Upper plate of a spraying drone's front frame. It ties two arm stubs and two rails together and carries the electronics. Origin at the drone's centre, nose toward -y, heights from the plate's underside.

- Rails: 6.35 mm hollow dowels at (±138, -256), (±161, -256), (±161, -241).
- Stubs: axes through (±117, -283.7), running outward and 32.5° forward. Dowels 0 and 44 mm inward of that point, ±13.5 across; M4 screws 11 and 29 mm outward, ±14 across.
- Circuit board below: M3 standoffs at (±49, -284 ±37). Leads pass up between modules, near (0, -298).
- Canopy: inner walls at x = ±175.6, y = -212.4 and -388.6, leaning in 3°. M3 screws from outside at (±26, -388) and (±175, -235), 11.5 mm up.
- Each dowel ends 0.375 mm below the plate's top, so that the M4 bolt through it nips the plate.
- Full thrust squeezes the plate sideways with 2.7 kN, 800 N a dowel.
- Outdoors, splashed with spray. 400 a year.

The squeeze decides the shape. A flat 1.9 mm sheet, 168 mm deep less 28 mm for the lead window, over the 160 mm between the stubs' inner dowels, buckles at π²EI/L² = 2.2 kN, under the load. So I turn up a 240 mm flange along the rear edge and a 72 mm one at the front, each with 13 mm of flat. The front flange also takes two canopy screws, and two 18 mm side tabs take the others. These three lean in 3° to lie against the canopy's wall, and have 4.2 mm holes for M3 clinch nuts.

5052-H32 bends to an inside radius of one thickness and resists the spray. Each dowel reaches 1.525 mm into the sheet and bears with 800 / (6.35 x 1.525) = 83 MPa, against a yield of 193. The outline, the 64 x 28 mm lead window and the screw holes are laser-cut. A signal lead that chafes through on a bare window edge stops a motor in flight, so I line the whole edge with 174 mm of push-on edging strip for 2 mm sheet, in slotted nylon that follows the 6 mm corners. It goes on before the leads go in, with its ends butted so that it can't creep out. The fourteen dowel holes are reamed to 6.38 mm in the frame's jig, since they set the arms' alignment.

The model, in CadQuery:

```python
"""Nose deck."""

import math
import cadquery as cq


def sin(a):
    return math.sin(math.radians(a))


def cos(a):
    return math.cos(math.radians(a))


def tan(a):
    return math.tan(math.radians(a))


ROTOR_X, ROTOR_Y, SWEEP = 645, 620, 32.5
STUB_FROM = 583
STUB_BOLTS = (626, 670)
STUB_BOLT_Y, RAIL_BOLTS = 13.5, [(138, -256), (161, -256), (161, -241)]
CRUSH_HOLE = 6.38
DECK_T = 1.9
CLINCH_HOLE = {3: 4.2}
CANOPY_SCREW_X = 26
CANOPY_SCREW_Y = -235
DECK_WINDOW = (0, -298, 64, 28)  # lined with 174 of slotted edging strip, which keeps the leads off the cut edge
SPIGOT_SCREWS = (14, 32)
SPIGOT_SCREW_Y = 14
BOARD_AT = (0, -284)
BOARD_HOLES = [(x, y) for x in (-49, 49) for y in (-37, 37)]
COVER_WALL, COVER_DRAFT, COVER_HALF, COVER_STATION, CORNER_R, END_R = 1.4, 3, 177, STUB_FROM + 1.5, 30, 14
NOSE_PLAN = (-211, -390, 100)


def plan_corners(plan, by):
    """A cover's corners, anticlockwise and moved inward, each with its radius."""
    near, free, r = plan
    reach = ROTOR_X * cos(SWEEP) + ROTOR_Y * sin(SWEEP) - COVER_STATION - by
    x, y = COVER_HALF - by, abs(free) - by
    half = [
        ((reach - y * sin(SWEEP)) / cos(SWEEP), -y, r - by),
        (x, -(reach - x * cos(SWEEP)) / sin(SWEEP), CORNER_R - by),
        (x, near - by, END_R - by),
    ]
    return [*half, *[(-x, y, r) for x, y, r in half[::-1]]]


CLEAR = {3: 3.4, 4: 4.5, 5: 5.5, 6: 6.4, 8: 9}


def flange(width, t, angle, length, holes=()):
    """A flange bent up from an edge along X, outward to -Y; inside radius one thickness. Holes are (along, up, d)."""
    bend = (
        cq.Workplane("XZ")
        .moveTo(0, t / 2)
        .rect(width, t)
        .revolve(angle, (0, 2 * t), (-1, 2 * t))
    )
    face = cq.Plane(
        origin=(0, -2 * t * sin(angle), 2 * t * (1 - cos(angle))),
        xDir=(1, 0, 0),
        normal=(0, -sin(angle), -cos(angle)),
    )
    leaf = (
        cq.Workplane(face)
        .moveTo(0, length / 2)
        .rect(width, length)
        .extrude(-t)
        .faces(">Z")
        .edges("not |X")
        .fillet(2)
    )
    for along, up, d in holes:
        leaf = leaf.pushPoints([(along, up)]).circle(d / 2).cutBlind(-t)
    return bend.union(leaf)


ARMS = [
    cq.Location(cq.Vector(sx * ROTOR_X, -ROTOR_Y, 0), cq.Vector(0, 0, 1), -(90 - sx * (90 - SWEEP)))
    for sx in (1, -1)
]
STUB_SCREWS = [(-STUB_FROM - x, y) for x in SPIGOT_SCREWS for y in (-SPIGOT_SCREW_Y, SPIGOT_SCREW_Y)]
STUB_DOWELS = [(-s, y) for s in STUB_BOLTS for y in (-STUB_BOLT_Y, STUB_BOLT_Y)]


def over_stubs(points):
    return [(arm * cq.Location(cq.Vector(x, y, 0))).toTuple()[0][:2] for arm in ARMS for x, y in points]


NOSE_HOLES = over_stubs(STUB_DOWELS) + [(side * x, y) for side in (1, -1) for x, y in RAIL_BOLTS]
TAB_ROOM = COVER_WALL + 2 * DECK_T * tan(45 + COVER_DRAFT / 2)  # from a cover's outside to where the bend of its tab begins
BOARD_POINTS = [(BOARD_AT[0] + x, BOARD_AT[1] + y) for x, y in BOARD_HOLES]
DECK_RIM = plan_corners(NOSE_PLAN, TAB_ROOM)

# deck plate
sheet = cq.Workplane("XY").polyline([(x, y) for x, y, r in DECK_RIM]).close().extrude(DECK_T)
for x, y, r in DECK_RIM:
    sheet = sheet.edges("|Z").edges(cq.selectors.NearestToPointSelector((x, y, DECK_T / 2))).fillet(r)

sheet = (
    sheet
    .pushPoints(over_stubs(STUB_SCREWS)).circle(CLEAR[4] / 2).cutBlind(DECK_T)
    .pushPoints(BOARD_POINTS).circle(CLEAR[3] / 2).cutBlind(DECK_T)
    .pushPoints(NOSE_HOLES).circle(CRUSH_HOLE / 2).cutBlind(DECK_T)
)

x, y, wide, high = DECK_WINDOW
window = cq.Workplane("XY", origin=(x, y, 0)).rect(wide, high).extrude(DECK_T).edges("|Z").fillet(6)
sheet = sheet.cut(window)

# flanges: front, rear and one on each side
front_y = DECK_RIM[0][1]
side_x, rear_y = DECK_RIM[2][:2]
front = flange(72, DECK_T, 90 + COVER_DRAFT, 13, [(x, 7.5, CLINCH_HOLE[3]) for x in (-CANOPY_SCREW_X, CANOPY_SCREW_X)])
rear = flange(240, DECK_T, 90 + 2 * COVER_DRAFT, 13)
side = flange(18, DECK_T, 90 + COVER_DRAFT, 13, [(0, 7.5, CLINCH_HOLE[3])])

for tab, turn, place in [
    (front, 0, (0, front_y, 0)),
    (rear, 180, (0, rear_y, 0)),
    (side, 90, (side_x, CANOPY_SCREW_Y, 0)),
    (side, -90, (-side_x, CANOPY_SCREW_Y, 0)),
]:
    sheet = sheet.union(tab.rotate((0, 0, 0), (0, 0, 1), turn).translate(place))

result = sheet
```
